In a 96-channel pipetting head, one soft sheet must seal 96 nozzle flanges against the block above them. A second, identical sheet presses 96 piston heads down so that they have no end play.

Take the grid's centre as datum. Channels lie 12 x 8 at 9 mm pitch, with 4.3 mm air bores. Flanges are 7 mm across, piston heads 5.5 mm; both are 1.4 mm thick. Sheet and flange share a recess 3.0 mm deep and 111 x 72 mm, with 4 mm corners.

Passing through: 3.5 mm rods at (±45, ±18), 3 mm dowels at (±45, 0), and 5 mm sleeves at x 0 and ±36, y 0 and ±27. The sleeves fix the 3.0 mm. Air pressure is 0.1 bar either way, at 4 to 40 °C. Two a station makes 400 a year.

The recess leaves 3.0 - 1.4 = 1.6 mm for the sheet. A 2 mm sheet is therefore squeezed by 0.4 mm, or 20%, enough to even out small differences between 96 flanges. The sleeves set that figure, whatever the screw torque.

Silicone stays soft over the whole temperature range. Rubber hardly changes volume, so it needs somewhere to go: it swells into the 2 mm gaps between flanges, and the 110 x 71 mm outline leaves 0.5 mm all round.

Channels, rods and dowels all get the same 4.3 mm hole, which matches the air bores and clears the pins. The nine sleeve holes are 5.2 mm. The narrowest web, between a sleeve and a channel, is about 1.6 mm. A laser cuts the sheet flat, with no die to make, and one pattern serves both places.

The part in CadQuery (millimetres):

```python
"""Nozzle mat."""

import cadquery as cq

SIDES = (-1, 1)


def pairs(x, *ys):
    """Places to the left and right of the middle."""
    return [(s * x, y) for y in ys for s in SIDES]


def row(pitch, count, middle=0):
    return [middle + pitch * (k - (count - 1) / 2) for k in range(count)]


GRID, COLUMNS, ROWS = 9, 12, 8  # pitch 9, wells 96
CHANNELS = [(x, y) for y in row(GRID, ROWS) for x in row(GRID, COLUMNS)]
PLATE_DOWELS = pairs(5 * GRID, 0)
PLATE_SCREWS = [(x, y) for y in row(3 * GRID, 3) for x in row(4 * GRID, 3)]
BORE_D = 4.3
MAT_L = 110
MAT_W = 71
MAT_T = 2
MAT_R = 4
MAT_STOP_HOLE = 5.2
PUSH_RODS = pairs(5 * GRID, -2 * GRID, 2 * GRID)

mat = (
    cq.Workplane("XY")
    .box(MAT_L, MAT_W, MAT_T, centered=(True, True, False))
    .edges("|Z")
    .fillet(MAT_R)
    .faces(">Z")
    .workplane(origin=(0, 0, MAT_T))
    .pushPoints(CHANNELS + PUSH_RODS + PLATE_DOWELS)
    .hole(BORE_D)
    .faces(">Z")
    .workplane(origin=(0, 0, MAT_T))
    .pushPoints(PLATE_SCREWS)
    .hole(MAT_STOP_HOLE)
)

result = mat
```
